Under the worktop of an ice cream kiosk stands a waste canister that staff lift out and empty. It needs a seat that keeps it in place when the counter is rolled about, and that catches drips from the hose and cap.

The canister is 180 x 260 at its foot, with 20 mm corner radii, 260 high, and weighs 10.5 kg when full. The seat is fixed to the counter's flat floor, a 2 mm steel sheet in a welded frame that is coated afterwards. Staff can raise the canister by about 60 mm before they draw it out. Sugary rinse water will lie in the seat until someone wipes it. We build 30 kiosks a year, with one canister each.

A shallow tray does both jobs. It is one blank of 2 mm S235, laser-cut, with four sides folded up and the corners welded shut so that it holds water. The same steel as the floor can be welded to it, and the powder coat then covers both.

From the bend up, each wall runs 2.3 mm past its bend at both ends. Walls that ended with their bends would stop 3.5 mm short of each other, too wide a gap to weld tight in 2 mm sheet. The longer ones leave a seam of 0.3 mm, and a small hole at the foot of each corner, which the weld fills.

Outside it measures 192 x 272, which leaves 4 mm round the canister: enough to drop it in by feel, too little for it to slide far. The inside bend radius is 2, so a centred canister stands flat, clear of the bends.

The walls are 50 high. They hold the canister's lower fifth when the counter is pushed, yet it clears them within the 60 mm lift. Beside the canister there is room for about 0.2 litre, so this catches drips, not a full spill.

The part in build123d (millimetres):

```python
"""Tank tray. Holds the waste tank in its place, and catches what is spilt; its corners are welded shut."""

import math
from build123d import *

ADD = Mode.ADD
T = 2  # sheet thickness


def span(middle, size):
    return (middle - size / 2, middle + size / 2)


def outline(corners):
    """The face inside corners (x, y) or (x, y, radius)."""
    points, path = [Vector(c[0], c[1]) for c in corners], []
    for k, corner in enumerate(corners):
        p, r = points[k], corner[2] if len(corner) > 2 else 0
        a, b = (points[k - 1] - p).normalized(), (points[(k + 1) % len(points)] - p).normalized()
        half = math.radians(a.get_angle(b)) / 2
        path.append((p + a * (r / math.tan(half)), p + (a + b).normalized() * (r / math.sin(half) - r), p + b * (r / math.tan(half))) if r else (p,))
    edges = []
    for here, following in zip(path, path[1:] + path[:1]):
        if len(here) == 3:
            edges.append(Edge.make_three_point_arc(*here))
        if (following[0] - here[-1]).length > 1e-6:
            edges.append(Edge.make_line(here[-1], following[0]))
    return Face(Wire(edges))


def slab(plane, corners, thickness, mode=ADD, taper=0):
    """An outline on a plane, extruded along the plane's normal."""
    extrude(plane * outline(corners), thickness, dir=plane.z_dir, taper=taper, mode=mode)


def fold(plane, a, b, t, reach=0, corners=(), angle=90):
    """Bends a flange on the edge a to b of a sheet that lies on plane, its metal left of that edge. The inside radius is t,
    and a positive angle folds toward the plane's normal. The flange is reach long, or runs through corners. Gives its plane."""
    a, b = plane.from_local_coords((*a, 0)), plane.from_local_coords((*b, 0))
    along, up, length = (b - a).normalized(), plane.z_dir, (b - a).length
    hinge = Axis(a + up * (2 * t if angle > 0 else -t), -along if angle > 0 else along)
    revolve(Face(Wire.make_polygon([a, b, b + up * t, a + up * t])), hinge, abs(angle))
    flange = Plane(Vector(Vertex(b).rotate(hinge, abs(angle))), x_dir=-along.rotate(Axis((0, 0, 0), hinge.direction), abs(angle)), z_dir=up.rotate(Axis((0, 0, 0), hinge.direction), abs(angle)))
    free = [(*tuple(flange.to_local_coords(Vector(c[:3])))[:2], *c[3:]) for c in corners] or [(length, reach), (0, reach)]
    slab(flange, [(0, 0), (length, 0), *free], t)
    return flange


def pan_sheet(plane, x, y, t, depth, angle=90):
    """A sheet with all four edges folded, x by y and depth deep overall. Above the bends its walls run on to the corners, to be welded."""
    (x0, x1), (y0, y1), bend, gap = x, y, 2 * t, 2 * t + 0.5
    edges = [((x0 + gap, y0 + bend), (x1 - gap, y0 + bend)), ((x1 - bend, y0 + gap), (x1 - bend, y1 - gap)), ((x1 - gap, y1 - bend), (x0 + gap, y1 - bend)), ((x0 + bend, y1 - gap), (x0 + bend, y0 + gap))]
    inner = [(x1 - gap, y0 + gap), (x1 - gap, y1 - gap), (x0 + gap, y1 - gap), (x0 + gap, y0 + gap)]
    slab(plane, [p for edge, corner in zip(edges, inner) for p in (*edge, corner)], t)
    past = gap - t - 0.2  # how far a wall runs past its bend; it leaves a seam of 0.3 between neighbours
    for a, b in edges:
        wall, length = fold(plane, a, b, t, depth - bend, angle=angle), math.dist(a, b)
        slab(wall, [(-past, 0), (length + past, 0), (length + past, depth - bend), (-past, depth - bend)], t)


TANK = (180, 260, 260)
TANK_TRAY_H = 50

with BuildPart() as tray:
    pan_sheet(Plane.XY, span(0, TANK[0] + 12), span(0, TANK[1] + 12), T, TANK_TRAY_H)

result = tray.part
```
